Two flat strips cross at right angles to form a toy's axle, which also serves as a robot's leg; this is one of them. Stations are measured from one tip. The partner is 3 mm thick and slotted from 63.5 mm to its far end. The discs, gear and wheels on the axle have cross-shaped holes for arms 14 mm wide and 3 mm thick. Two bearing discs of 19 mm diameter seat with their inner faces at 40.0 and 94.6 mm, and run in holes of 19.4 mm through which the bare axle must pass. Rubber bands 1.2 mm wide close the stacks: one outside a face at 3.0 mm, the other outside a face at about 123 mm that may lie 1.6 mm either way. The axle carries up to 104 N mm of torque and may be up to 140 mm long. 40,000 strips a year.

The cross holes call for 3 mm board, 14 mm wide; it is laser-cut MDF. The strip is 127 mm long, enough to hold the far band at the longest stack. A slot 3.2 mm wide runs from the first tip to mid-length, so the two strips push together until their ends are level.

Shoulders at 40.0 and 94.6 mm seat the bearing discs. They are 18.5 mm wide, which still passes the 19.4 mm holes. Between them the strip narrows back to 14 mm.

At the first tip a plain notch 1.5 mm deep holds the band. At the other end the stack's length varies, so the notch is a ramp about 4.4 mm long, from 2.2 mm deep to 1 mm toward the tip. The band is rolled along it up to the last plate.

Torsion is light where both strips are 14 mm wide. One is whole there, and the other is two prongs of 5.4 mm. A piece with long side b and short side t counts for bt³/3 x (1 - 0.63t/b), so the pair has 109 + 2 x 31.6 = 172 mm⁴, and the stress is 104 x 3 / 172 = 1.8 MPa. Two small diamond cut-outs sit near the first shoulder, where the strip is wider. With the same cut-outs in the partner, 21 mm of board is left there in all, but in pieces: one 7.6 mm wide and six of about 2.2 mm, which is less than the board's thickness. They have 51.4 + 6 x 5.9 = 87 mm⁴, and the stress is 104 x 3 / 87 = 3.6 MPa. MDF bears some 6 to 7 MPa in panel shear, which is enough for the 7.6 mm piece. The narrow pieces are sheared most between the board's layers, where MDF bears only some 2 to 3 MPa, and they get up to 104 x 2.2 / 87 = 2.6 MPa. The sum lets each piece twist alone; they are at most 5 mm long and joined at both ends, so the true stress is lower. Still, the diamonds are the axle's weakest place. An assembled axle must be twisted to 104 N mm before the strips are ordered, and if it cracks there, the diamonds must be left out of both strips.

CAD program (CadQuery, mm):

```python
"""Plain strip."""

import cadquery as cq

THIN = 3
THICK = 5
FOAM = 10
FIT = 0.2  # a slot over each sheet in it, and what a sheet may be over or under its thickness
PLAY = 0.3  # end float of what turns
SLOT = THIN + FIT
CORNER = 1
TIP_BAND = 1.2
NOTCH = 1.5
STACK_SPREAD = 8 * FIT  # the stack on a leg has eight sheets beyond the second shoulder, and may be this much longer or shorter
RAMP_DEEP, RAMP_SHALLOW = 2.2, 1  # the long notch in which a band is rolled up to such a stack
INNER = 27  # side plates, from the middle
OUTER = INNER + THIN
CROSS = 14
SHOULDER_W, SHOULDER_L = 18.5, 10
LONG_END = 4 * FOAM
SHOULDER = LONG_END + 2 * (INNER + PLAY)
AXLE_L = SHOULDER + 32.5
DIAMOND_W, DIAMOND_L, DIAMOND_OUT, DIAMOND_AT = 3.2, 5, 5.4, LONG_END + 6
CORE_Z = SHOULDER + 4 * THIN + 2 * THICK + OUTER  # the robot's core above the floor


def outline(corners):
    """A flat shape through corners (x, y), or (x, y, radius) where they are rounded."""
    shape = cq.Workplane("XY").polyline([corner[:2] for corner in corners]).close().extrude(THIN)
    for x, y, radius in (corner for corner in corners if len(corner) == 3):
        shape = shape.edges(cq.selectors.NearestToPointSelector((x, y, THIN / 2))).fillet(radius)
    return shape


def mirrored(half):
    """The outline whose right half is given."""
    return outline(half + [(-x, *rest) for x, *rest in reversed(half) if x])


def band_ramps(seat, way):
    """Long notches in both edges of a shaft whose stack ends at y = seat. Their floors rise toward the tip, which lies that way."""
    edge, near, far = CROSS / 2, seat - way * STACK_SPREAD, seat + way * (STACK_SPREAD + TIP_BAND)
    ramp = outline([(edge, near), (edge - RAMP_DEEP, near), (edge - RAMP_SHALLOW, far), (edge, far)])
    return ramp.mirror("YZ", union=True)


LEG = dict(journal=CORE_Z - OUTER)
LEG["hub"] = LEG["journal"] + THIN + PLAY
LEG["band"] = LEG["hub"] + THIN
AXLE = dict(pinion=LONG_END - 3 * THIN - THICK)
AXLE["spacers"] = [AXLE["pinion"] - FOAM, SHOULDER + 2 * THIN]
AXLE["wheels"] = [AXLE["spacers"][0] - FOAM, AXLE["spacers"][1] + FOAM]
AXLE["hubs"] = [AXLE["wheels"][0] - THIN, AXLE["wheels"][1] + FOAM]
AXLE["bands"] = [AXLE["hubs"][0] - TIP_BAND, AXLE["hubs"][1] + THIN]


def axle_strip(upper_shoulder, open_end):
    """One of the two strips that halve together; its slot runs from the middle to the open end."""
    edge, wide = CROSS / 2, SHOULDER_W / 2
    strip = mirrored([(edge, 0, 1.5), (edge, LONG_END), (wide, LONG_END), (wide, LONG_END + SHOULDER_L, 3),
                      (edge, LONG_END + SHOULDER_L + 3, 3), *upper_shoulder, (wide, SHOULDER), (edge, SHOULDER), (edge, AXLE_L, CORNER)])
    notches = (
        cq.Workplane("XY")
        .center(0, AXLE["bands"][0] + TIP_BAND / 2)
        .rarray(CROSS, 1, 2, 1)
        .rect(2 * NOTCH, TIP_BAND)
        .extrude(THIN)
    )
    diamond = mirrored([(0, -DIAMOND_L / 2), (DIAMOND_W / 2, 0), (0, DIAMOND_L / 2)])
    slot = cq.Workplane("XY").center(0, open_end).rect(SLOT, AXLE_L).extrude(THIN)
    return (
        strip.cut(notches)
        .cut(band_ramps(LEG["band"], 1))
        .cut(diamond.translate((-DIAMOND_OUT, DIAMOND_AT, 0)))
        .cut(diamond.translate((DIAMOND_OUT, DIAMOND_AT, 0)))
        .cut(slot)
    )


edge, wide, end = CROSS / 2, SHOULDER_W / 2, SHOULDER - SHOULDER_L

result = axle_strip([(edge, end - 3, 3), (wide, end, 3)], 0)
```
